In a motor's holding brake, six springs on a 17 mm radius push a moving plate against a friction ring, 60 to 70 mm across. A magnet behind pulls the plate back 0.2 mm. Design that plate.

The magnet's poles are rings from 23 to 45 mm and from 71 to 83 mm diameter. The flux between them is 0.85 mWb. The springs give 510 N in all, and friction then puts 4.6 Nm into the plate. Three fixed round posts, 5.5 mm across, stand on a 38.5 mm radius at 115°, 235° and 355°. They must take that torque and still let the plate slide. A shaft of up to 22 mm turns in the middle. At 55° a cable channel passes, a cylinder of 12 mm radius centred 49.5 mm from the axis. It runs dry, at up to 120 °C. 20,000 a year.

Flux sets the thickness. It must cross the plate at the inner pole's edge, 45 mm across, and with 4.8 mm there the steel sees 0.85 mWb / (π × 45 × 4.8 mm²) = 1.25 T. That is below saturation for mild steel, so S235 will do.

The outside is 83 mm, to reach the outer pole's edge. The 24 mm bore clears the shaft by at least 1 mm and still leaves steel under the springs.

Three open notches, 5.8 mm wide, fit round the posts with 0.15 mm each side. Each takes about 40 N of the friction torque. Open notches are safer to blank than holes, which would leave a thin strip at the rim. A round scallop follows the cable channel.

The whole outline is straight through, so the plate is blanked. Both faces are then ground, because a 0.2 mm stroke allows no warp. A thin black oxide coat slows rust a little. It must be ordered without the usual oil, which would reach the friction face and let the brake slip.

The part in FreeCAD (millimetres):

```python
"""Armature."""

import FreeCAD as App
import Part
from FreeCAD import Vector

BRAKE_D = 83
BRAKE_PCD = 77
CHANNEL_ANGLE, CHANNEL_FLOOR, CHANNEL_R = 55, 37.5, 12  # the stator's leads pass the brake here
ARMATURE_T = 4.8
ARMATURE_BORE = 24
NOTCH_W = 5.8

SPACER_ANGLE = CHANNEL_ANGLE + 60
ORIGIN, Z = Vector(0, 0, 0), Vector(0, 0, 1)


def notch(angle):
    """A slot with a round inner end on the pitch circle, open at the rim."""
    x0, x1, y = BRAKE_PCD / 2, BRAKE_PCD / 2 + 6, NOTCH_W / 2
    end = Part.Arc(Vector(x0, y, 0), Vector(x0 - y, 0, 0), Vector(x0, -y, 0)).toShape()
    sides = Part.makePolygon([Vector(x0, -y, 0), Vector(x1, -y, 0), Vector(x1, y, 0), Vector(x0, y, 0)])
    face = Part.Face(Part.Wire([end] + sides.Edges))
    return face.extrude(Vector(0, 0, ARMATURE_T)).rotated(ORIGIN, Z, angle)


armature = Part.makeCylinder(BRAKE_D / 2, ARMATURE_T)
bore = Part.makeCylinder(ARMATURE_BORE / 2, ARMATURE_T)
channel = Part.makeCylinder(CHANNEL_R, ARMATURE_T, Vector(CHANNEL_FLOOR + CHANNEL_R, 0, 0))
channel = channel.rotated(ORIGIN, Z, CHANNEL_ANGLE)
notches = [notch(SPACER_ANGLE + k * 120) for k in range(3)]

result = armature.cut([bore, channel] + notches).removeSplitter()
Part.show(result)
```
